A drone's load tray hangs between four landing legs. One of these parts joins it to each leg.

- The leg is a round aluminium tube, 18 mm in diameter, with no hole at this place.
- The tray's edge is 2 mm sheet, lying square to the leg and resting on this part from above. Its M4 bolt is 22 mm from the leg's axis, and the sheet stops 14.5 mm from that axis.
- The load is 35 N down in flight and 70 N in a hard landing. The part must not slip along the leg.
- Its height on the leg is set at assembly, and the leg must slide out for repair.
- Wet grass and dust.
- Yearly need: 20,000.

With no hole in the leg, the part has to grip by friction and let go again. It is a split ring with two ears and an M4 pinch bolt across a 1.6 mm slit.

The sheet stops 14.5 mm from the leg's axis, so the ring can be 26 mm across and still clear it. That leaves a 4 mm wall. The ring is 24 mm long, 14 above the tray's seat and 10 below, to resist tipping.

The tray rests on a lug, 20 mm wide and 4.5 mm thick. In a hard landing 70 N acts 9 mm from the ring: 0.63 N m on 67 mm³, about 9 MPa. That is little for 30% glass-filled nylon.

The mould parts on the lug's upper face and opens along the leg, so ring, slit and lug need no slide. Only the pinch hole is drilled, in a jig.

CAD program (CadQuery, mm):

```python
"""Tray clamp."""

import math
import cadquery as cq

DRAFT = 1
CORE_DRAFT = 0.6
M4_CLEAR = 4.5
LEG_D = 18
SEAT_D = 26
EAR_AT, EAR_W, SLIT = 16.5, 10, 1.6
TRAY_BOLT_AT, TRAY_CLAMP_UP, TRAY_CLAMP_DOWN, TRAY_LUG_T = 22, 14, 10, 4.5


def tan(angle):
    return math.tan(math.radians(angle))


def plan(end):
    """The parting plane, facing the way the part is drawn."""
    return cq.Workplane(cq.Plane((0, 0, 0), (1, 0, 0), (0, 0, math.copysign(1, end))))


def core(x, d, end, draft):
    """A round core, d across at the parting plane and widening toward end."""
    wide = d / 2 + abs(end) * tan(draft)
    return cq.Workplane(
        obj=cq.Solid.makeCone(d / 2, wide, abs(end), cq.Vector(x, 0, 0), cq.Vector(0, 0, math.copysign(1, end)))
    )


def pinch_ring(end):
    """A collar round a leg, with its ears."""
    r, tip, half = 1.5, EAR_AT + 5.5, EAR_W / 2
    root = math.sqrt((SEAT_D / 2) ** 2 - half**2)
    return (
        plan(end)
        .moveTo(root, -half)
        .lineTo(tip - r, -half)
        .tangentArcPoint((r, r))
        .lineTo(tip, half - r)
        .tangentArcPoint((-r, r))
        .lineTo(root, half)
        .threePointArc((-SEAT_D / 2, 0), (root, -half))
        .close()
        .extrude(abs(end), taper=CORE_DRAFT)
    )


def slit(end):
    """Opens a collar between its ears."""
    wide = abs(end) * tan(CORE_DRAFT)
    return (
        cq.Workplane("YZ")
        .polyline([(-SLIT / 2, 0), (SLIT / 2, 0), (SLIT / 2 + wide, end), (-SLIT / 2 - wide, end)])
        .close()
        .extrude(EAR_AT + 6)
    )


def tray_clamp_moulding():
    clamp = (
        plan(-TRAY_LUG_T)
        .center(-TRAY_BOLT_AT / 2, 0)
        .slot2D(TRAY_BOLT_AT + 20, 20)
        .extrude(TRAY_LUG_T, taper=DRAFT)
    )
    for end in (TRAY_CLAMP_UP, -TRAY_CLAMP_DOWN):
        clamp = clamp.union(pinch_ring(end)).cut(core(0, LEG_D, end, CORE_DRAFT)).cut(slit(end))
    return clamp.cut(core(-TRAY_BOLT_AT, M4_CLEAR, -TRAY_LUG_T, DRAFT))


pinch_bolt = cq.Workplane("XZ").center(EAR_AT, 0).circle(M4_CLEAR / 2).extrude(SEAT_D, both=True)

result = tray_clamp_moulding().cut(pinch_bolt)
```
